Inside the left edge of a drone's rear belly, one piece must guide a removable deck onto the belly and set the firewall's distance from the frame ahead. With x aft from the nose tip and z up from the seam between belly and deck, that frame's rear face is at x = 749 and the firewall runs from 985 to 994, with an edge notch for a tongue from 54 mm off the middle outward, z = -10 to -1. The pod's half width is 85, 86, 82 and 68 mm at x = 750, 830, 910 and 990, with 2 mm walls. A metal block stands above z = -3.5 as far as x = 781, and a boss above z = 8 from x = 975. The firewall pushes forward with 35 N in flight and pulls aft with 51 N at launch; 40 pieces a year.

The rail follows a double-curved wall and must locate three neighbours, so I sinter it in PA12 and bond it in.

Its section reaches from z = -14 to 12.5. Below the seam it has 0.1 mm for glue against the belly. Above, it stands 0.3 mm inside the deck's wall, as much as sintered PA12 strays; with a gap of 0.03 mm, a tenth of that, the deck could jam. With its twin on the right, the rail lines the deck up to 0.3 mm either way at drawn size, and to 0.6 mm if the rails come out 0.3 mm small. Should rail and deck both stray 0.3 mm toward each other, they still overlap by 0.3 mm. On such a rare tight pair, the rail's outer face above the seam is sanded until the deck drops on by hand and closes to the 0.3 mm seam. The rail is 2.4 mm thick at the foot and 4.2 mm above the seam.

The front end butts on the frame and a shoulder at x = 984.9 on the firewall, which sets the spacing of 236 mm without a jig. Behind the shoulder only a tongue goes on into the firewall's notch, and its glue takes the 51 N pull.

The top drops to z = -4 under the metal block and to z = 6 under the boss. Long ramps join these steps to the full height. As the front is so low there, a wider flange runs under the block to x = 850.

The model, in build123d:

```python
"""Left aft rail."""

import functools
import math
from build123d import *

BOND = 0.1  # glue line
SEAM = 0.3  # between two shells
DECK_GAP = 0.3  # from the rail to the deck's wall: sintered PA12 strays as much
PLY_FRAME = 6
PLY_THICK = 9
POD_ROWS = [  # x, half width at the chine, height of the back, depth of the keel
    (0, 0, 0, 0), (16, 15, 21, 11), (50, 27, 42, 20), (120, 45, 71, 38), (200, 62, 91, 49), (300, 73, 101, 53), (400, 78, 101, 56), (480, 80, 99, 58),
    (620, 83, 93, 62), (750, 85, 86, 66), (830, 86, 83, 69), (910, 82, 80, 66), (990, 68, 76, 56), (1045, 50, 66, 45), (1095, 27, 52, 31)]
KEEL_FLAT = 0.42  # share of the half width
UPPER_CHINE = (0.94, 0.55)  # shares of the half width and of the height
BACK_FLAT = 0.5
POD_WALL = 2
CENTRE_END = 746
DECK_END = 994
NOSE_FRAME_X = 102
AFT_FRAME_X = CENTRE_END - PLY_FRAME / 2
FIREWALL_X = DECK_END - PLY_THICK
RAIL_Z, RAIL_THICK = (-14, 12.5), (2.5, 4.5)  # at its foot and above the chine; thickness from the shells' walls, with the gap
AFT_RAIL_STEPS, AFT_RAIL_TENON = ((782, -4), (972, 6)), (54, -10, -1)  # x and top under the lug blocks and the cowl's bosses; inner face, bottom and top in the firewall
AFT_RAIL_RAMP, AFT_RAIL_FLANGE = 60, (850, 69)  # the run of each ramp up to z = 20, above the rail's top; end and inner face of the flange under the lug block


def smooth(rows, x):
    """The row at x, on curves that pass through the given rows and never overshoot them."""
    steps = [b[0] - a[0] for a, b in zip(rows, rows[1:])]
    rates = [[(v - u) / h for u, v in zip(a, b)] for a, b, h in zip(rows, rows[1:], steps)]
    slopes = [rates[0], *([2 * p * q / (p + q) if p * q > 0 else 0 for p, q in zip(a, b)] for a, b in zip(rates, rates[1:])), rates[-1]]
    k = max(0, min(sum(row[0] <= x for row in rows) - 1, len(steps) - 1))
    h = steps[k]
    t = (x - rows[k][0]) / h
    return [(1 + 2 * t) * (1 - t) ** 2 * a + t * (1 - t) ** 2 * h * p + t * t * (3 - 2 * t) * b + t * t * (t - 1) * h * q
            for a, b, p, q in zip(rows[k], rows[k + 1], slopes[k], slopes[k + 1])][1:]


def outline(corners, plane=Plane.XY):
    """A closed wire through corners (u, v); a third number rounds that corner, from so far along each side."""
    points, runs, edges = [Vector(*c[:2]) for c in corners], [], []
    for k, corner in enumerate(corners):
        run = [points[k]]
        if len(corner) > 2:
            a, b = (points[k - 1] - points[k]).normalized(), (points[(k + 1) % len(points)] - points[k]).normalized()
            half = math.radians(a.get_angle(b)) / 2
            run = [points[k] + way * corner[2] for way in (a, (a + b).normalized() * ((1 - math.sin(half)) / math.cos(half)), b)]
        runs.append([plane.from_local_coords(p) for p in run])
    for run, after in zip(runs, runs[1:] + runs[:1]):
        edges += [Edge.make_three_point_arc(*run)] if len(run) > 1 else []
        edges.append(Edge.make_line(run[-1], after[0]))
    return Wire(edges)


def symmetric(corners):
    return [*corners, *[(-c[0], *c[1:]) for c in reversed(corners)]]


def profile(corners):
    """Adds the face inside these corners to the sketch."""
    face = Face(outline(corners))
    add(face if face.normal_at().Z > 0 else -face)


def block(xs, ys, zs, at=Location(), mode=Mode.ADD):
    """A box between these limits, in the coordinates of at."""
    with Locations(at * Pos(sum(xs) / 2, sum(ys) / 2, sum(zs) / 2)):
        Box(abs(xs[1] - xs[0]), abs(ys[1] - ys[0]), abs(zs[1] - zs[0]), mode=mode)


@functools.cache
def pod_size(x, wall=0.0):
    """Half width of the back and of the belly, height and depth at x, so far inside the outer face."""
    rows = [(math.sqrt(row[0]), *row[1:]) for row in POD_ROWS]
    turns = [math.radians(a) for a in range(-80, 81, 10)] if wall else [0]
    near = [(smooth(rows, math.sqrt(max(x + wall * math.sin(a), 0))), wall * math.cos(a)) for a in turns]
    return [min(row[k] - share * depth for row, depth in near) for k, share in ((0, 1), (0, 1.25), (1, 1), (2, 1))]


def back_corners(size):
    w, _, h, _ = size
    return [(w, 0), (UPPER_CHINE[0] * w, UPPER_CHINE[1] * h, 0.06 * w), (BACK_FLAT * w, h, 0.45 * w)]


def belly_corners(size):
    _, w, _, k = size
    return [(KEEL_FLAT * w, -k, 0.13 * w), (w, 0)]


@functools.cache
def pod_body(corners, start, end, wall=0.0):
    """The back, the belly or both from start to end; with wall, the room inside."""
    a, b = math.sqrt(start), math.sqrt(end)
    count = max(round((b - a) * 2), 8)
    stations = [(a + (b - a) * k / count) ** 2 for k in range(-2 if start > NOSE_FRAME_X / 2 else 0, count + 4)]
    loft_ = Solid.make_loft([outline(symmetric(corners(pod_size(x, wall))), Plane.YZ.offset(x)) for x in stations])
    slab_from = start if start > stations[0] + 0.01 else start - 1
    return loft_.intersect(Solid.make_box(end - slab_from, 400, 400, Plane((slab_from, -200, -200)))).solids()[0]


def rail_outline(start, end):
    """What lies outside a rail's inner face."""
    (low, high), sections = RAIL_Z, []
    for k in range(13):
        x = start - 1 + (end - start + 2) * k / 12
        w, belly, height, keel = pod_size(x, POD_WALL)
        foot, top = belly * (1 + (1 - KEEL_FLAT) * low / keel), w * (1 - (1 - UPPER_CHINE[0]) * high / (UPPER_CHINE[1] * height))
        sections.append(outline([(foot - RAIL_THICK[0], low), (100, low), (100, high), (top - RAIL_THICK[1], high), (w - RAIL_THICK[1], 0)], Plane.YZ.offset(x)))
    return Solid.make_loft(sections, ruled=True)


def rail_room(start, end):
    add([pod_body(belly_corners, start, end, POD_WALL + BOND), pod_body(back_corners, start, end, POD_WALL + DECK_GAP)])


@functools.cache
def make_right_aft_rail():  # aligns the aft deck on the belly; its tenon and shoulder set the firewall from the aft frame
    ends, (inner, low, high) = (AFT_FRAME_X + PLY_FRAME + BOND, DECK_END - SEAM), AFT_RAIL_TENON
    with BuildPart() as keep:
        add(rail_outline(*ends))
        block((FIREWALL_X - 10, DECK_END), (inner - 2, 90), (low - 2, high))
        block((AFT_FRAME_X, AFT_RAIL_FLANGE[0]), (AFT_RAIL_FLANGE[1], 90), (RAIL_Z[0], AFT_RAIL_STEPS[0][1]))
        for x, ramp, (step, top) in zip((0, DECK_END + 5), (AFT_RAIL_RAMP, -AFT_RAIL_RAMP), AFT_RAIL_STEPS):
            with BuildSketch(Plane.XZ):
                profile([(x, top), (step, top, 1), (step + ramp, 20), (x, 20)])
            extrude(amount=-110, mode=Mode.SUBTRACT)
        with BuildPart(mode=Mode.SUBTRACT):
            block((FIREWALL_X - BOND, DECK_END + 5), (0, 110), (-20, 20))
            block((FIREWALL_X - 1, DECK_END + 5), (inner, 110), (low, high), mode=Mode.SUBTRACT)
    with BuildPart() as rail:
        rail_room(*ends)
        add(keep.part, mode=Mode.INTERSECT)
    return rail.part


piece = make_right_aft_rail()

with BuildPart() as left:
    add(piece)
    mirror(about=Plane.XZ, mode=Mode.REPLACE)

result = left.part
```
